This is the vehicle-side half of a toy's front left track frame, which swings 35° nose up and 15° down on a fixed axle tube. From the sprocket's axis and the belt's middle plane, two road wheels, 22.6 mm across and 8.4 mm wide, sit 36.1 mm to each side and 24.7 mm down; they and the sprocket (25.8 mm over its teeth) have 6.5 mm hubs, and the belt's inner horns run 9 mm outside the triangle of axes. The tube comes from the vehicle, is 6.5 mm across from a shoulder 21.8 mm from the middle plane to its end at 10.5 mm, and has two opposite keys, one toward the nose and one toward the tail, 1.8 mm wide and 8.2 mm over both, which end at 11.3 mm; when the axle has rolled 13°, the frame must meet a deck rib 18.2 mm above the roll axis and 24 mm to its side, that axis lying 42 mm from the belt's middle, with 26 N. The outer half joins at the middle plane; 20,000 are needed a year.

The frame must fit inside the belt, carry three hubs and reach in to the axle tube. I mould it in ABS as a triangular face with a rim, 7.4 mm outside the triangle of axes, so it clears the belt's horns by 1.6 mm. A deep-walled window stiffens it between the wheels.

Bosses with 6.7 mm bores carry the hubs. One screw post and two pegs at the middle plane join and locate the other half.

A sleeve 10.7 mm across runs from the face to 21.5 mm from the middle plane. Its bore is 6.95 mm at the mouth and holds the tube over 11 mm, enough to keep the unit upright. Two slots in the bore take the keys, and their flanks are the swing stops. Since 35° and 15° differ, the piece is handed, and an arrow on its face shows the builder which way it goes.

A tapered lug on the sleeve stands 12.3 mm above the axis and meets the deck's rib at full roll, mostly in compression. It overhangs the face across a 3.2 mm gap, so the mould needs a slide there, which draws upward along the lug's taper. A keel below stiffens the sleeve's root.

The part in CadQuery (millimetres):

```python
"""Front left inner frame."""

import math
import cadquery as cq

WALL, THIN = 1.6, 1.3
DRAFT, FINE = 1, 0.6  # degrees: walls; ribs, bores and seats
PLAY = 0.2
LEAD_IN = 0.3
SCREW_PILOT, SCREW_BOSS = 2.05, 5.2  # 2.6 mm tapping screws
NOSE_UP = 35
NOSE_DOWN = 15
WHEEL_DROP, UNIT_HALF, FRAME_R, RIM_Z, FACE_Z = 24.7, 10.8, 7.4, 6.3, 9.2
FRONT = dict(span=36.1, window=(23.4, 7.4, 10.5), heights=(-23.8, -19.4, -7.9), well=-20.8, hump=6.8, peg=(20.3, -8.4))
WELL_D, WELL_Z, PEG_D, PEG_L, PEG_POST = 5.9, 6, 2, 2.5, 4.6
ARROW_GAP, ARROW_L, ARROW_HALF, ARROW_Y, ARROW_DEEP = 2, 4, 2.3, -22.4, 0.7
HUB_BORE = 6.7
HUB_BOSS = 9.3
WEB = 1.6
WHEEL_R, SPROCKET_R, WHEEL_HALF, SPROCKET_HALF = 11.3, 11, 4.2, 9.8
TOOTH_H = 1.9
SLEEVE_D, SLEEVE_Z = 10.7, 21.5
SLEEVE_BORE = 6.95  # at its mouth; it runs on past the axle tube's end, as far as the sprocket's hub
KEY_W, KEY_R, KEY_L = 1.8, 4.1, 10.2  # two keys on each axle tube stop the swing
LUG_H, LUG_ROOT, LUG_TIP = 12.3, (4, 14, 18.6), (1.4, 14.3, 17.4)  # half length, z from, z to
KEEL_W, KEEL_R = 2.5, 6.7
SIDES = (1, -1)


def polar(radius, degrees):
    return radius * math.cos(math.radians(degrees)), radius * math.sin(math.radians(degrees))


def slope(length, degrees):
    return length * math.tan(math.radians(degrees))


def level(z):
    return cq.Workplane("XY", origin=(0, 0, z))


def discs(diameter, points, start, end, draft=DRAFT):
    """Round posts from start to end; they narrow by the draft."""
    return level(start).pushPoints(points).circle(diameter / 2).extrude(end - start, taper=draft)


def bore(diameter, mouth, end, x=0, y=0, draft=FINE):
    """A cored hole with a lead-in at its mouth."""
    way, r = math.copysign(1, end - mouth), diameter / 2
    return (
        cq.Workplane("XZ", origin=(x, y, 0))
        .polyline([(0, mouth), (r + LEAD_IN, mouth), (r, mouth + way * LEAD_IN), (r - slope(abs(end - mouth), draft), end), (0, end)])
        .close()
        .revolve(360, (0, 0, 0), (0, 1, 0))
    )


def triangle(unit):
    return [(0, 0), (-unit["span"], -WHEEL_DROP), (unit["span"], -WHEEL_DROP)]


def frame_window(unit):
    (wide, top, foot), (low, knee, high) = unit["window"], unit["heights"]
    rise = unit["well"] - low
    flank = math.atan2(rise, foot) + math.asin(unit["hump"] / math.hypot(foot, rise))
    side = [(foot, low), (wide, low), (wide, knee), (top, high)]
    points = [(0, low + foot * math.tan(flank)), *side, *[(-x, y) for x, y in side[::-1]]]
    wire = cq.Wire.makePolygon([cq.Vector(x, y, 0) for x, y in points], close=True)
    wire = wire.fillet2D(0.6, [v for v in wire.Vertices() if abs(v.X) > 0.01])
    return wire.fillet2D(unit["hump"], [v for v in wire.Vertices() if abs(v.X) < 0.01])


def swing_notch():
    """The room in which one of the axle tube's keys moves; its two flanks are the swing stops."""
    inner_r, outer_r = math.hypot(2, KEY_W / 2), KEY_R + PLAY
    inner_a = math.degrees(math.asin(KEY_W / 2 / inner_r))
    outer_a = math.degrees(math.asin(KEY_W / 2 / outer_r))
    return (
        level(SLEEVE_Z)
        .moveTo(*polar(inner_r, -NOSE_UP - inner_a))
        .lineTo(*polar(outer_r, -NOSE_UP - outer_a))
        .threePointArc(polar(outer_r, (NOSE_DOWN - NOSE_UP) / 2), polar(outer_r, NOSE_DOWN + outer_a))
        .lineTo(*polar(inner_r, NOSE_DOWN + inner_a))
        .close()
        .extrude(-KEY_L - LEAD_IN, taper=FINE)
    )


unit = FRONT
corners, window = triangle(unit), frame_window(unit)
wheels, pegs = corners[1:], [(side * unit["peg"][0], unit["peg"][1]) for side in SIDES]
well = [(0, unit["well"])]
wide, hub_z = unit["window"][0], WEB / 2 + PLAY

# Face plate with its rim, and the window's wall, which clears the wheels
half = (
    level(RIM_Z)
    .polyline(corners).close()
    .offset2D(FRAME_R)
    .extrude(UNIT_HALF - RIM_Z, taper=DRAFT)
    .faces(">Z").edges().fillet(0.8)
)
half = half.cut(
    level(RIM_Z).polyline(corners).close().offset2D(FRAME_R - 1.3).extrude(FACE_Z - RIM_Z, taper=DRAFT)
)
half = half.union(
    cq.Workplane("XY").add(window.offset2D(THIN)).toPending().extrude(-FACE_Z, taper=DRAFT).translate((0, 0, FACE_Z))
)
half = half.cut(
    cq.Workplane("XY").add(window).toPending().extrude(-UNIT_HALF, taper=DRAFT).translate((0, 0, UNIT_HALF))
)
half = half.cut(discs(2 * (SPROCKET_R + TOOTH_H + 0.4), [(0, 0)], 0, WHEEL_HALF + 0.5))
room_w, room_h = WHEEL_R + 0.5, WHEEL_DROP + FRAME_R
half = half.cut(
    level(0)
    .pushPoints([(side * (unit["span"] - room_w / 2), -room_h / 2) for side in SIDES])
    .rect(room_w, room_h)
    .extrude(WHEEL_HALF + 0.5, taper=DRAFT)
)

# Bearing bosses; one screw and two pegs join the halves
half = half.union(discs(HUB_BOSS, corners, FACE_Z, hub_z, FINE))
for x, y in wheels:
    half = half.cut(bore(HUB_BORE, hub_z, UNIT_HALF, x, y))
half = half.union(discs(WELL_D + 2.3, well, FACE_Z, WELL_Z - THIN, FINE))
half = half.union(discs(SCREW_BOSS, well, WELL_Z - THIN, 0, FINE))
half = half.cut(discs(WELL_D, well, UNIT_HALF, WELL_Z))
half = half.cut(bore(SCREW_PILOT, 0, WELL_Z, 0, unit["well"]))
half = half.union(discs(PEG_POST, pegs, FACE_Z, 0, FINE))
for peg in pegs:
    half = half.union(discs(PEG_D, [peg], 0, -PEG_L).faces("<Z").edges().fillet(LEAD_IN))
half = half.cut(discs(PEG_D, pegs, UNIT_HALF, WALL, FINE))

back = wide + ARROW_GAP
arrow = (
    cq.Sketch()
    .polygon([
        (back, ARROW_Y - ARROW_HALF),
        (back + ARROW_L, ARROW_Y),
        (back, ARROW_Y + ARROW_HALF),
        (back, ARROW_Y - ARROW_HALF),
    ])
    .vertices()
    .fillet(0.2)
)
half = half.cut(level(UNIT_HALF).placeSketch(arrow).extrude(-ARROW_DEEP))

# The keel runs on to the frame's face
half = half.union(discs(SLEEVE_D, [(0, 0)], UNIT_HALF, SLEEVE_Z, FINE))
half = half.union(
    level(UNIT_HALF)
    .center(0, -(KEEL_R + HUB_BOSS / 2) / 2)
    .rect(KEEL_W, KEEL_R - HUB_BOSS / 2)
    .extrude(SLEEVE_Z - UNIT_HALF, taper=FINE)
)
(root_x, root_z0, root_z1), (tip_x, tip_z0, tip_z1) = LUG_ROOT, LUG_TIP
half = half.union(
    cq.Workplane("XZ", origin=(0, 3, 0))
    .moveTo(0, (root_z0 + root_z1) / 2)
    .rect(2 * root_x, root_z1 - root_z0)
    .workplane(offset=3 - LUG_H)
    .moveTo(0, (tip_z0 + tip_z1) / 2)
    .rect(2 * tip_x, tip_z1 - tip_z0)
    .loft()
)
half = half.cut(bore(SLEEVE_BORE, SLEEVE_Z, SPROCKET_HALF))
for turn in (0, 180):
    half = half.cut(swing_notch().rotate((0, 0, 0), (0, 0, 1), turn))
half = half.cut(bore(HUB_BORE, hub_z, UNIT_HALF))

result = half
```
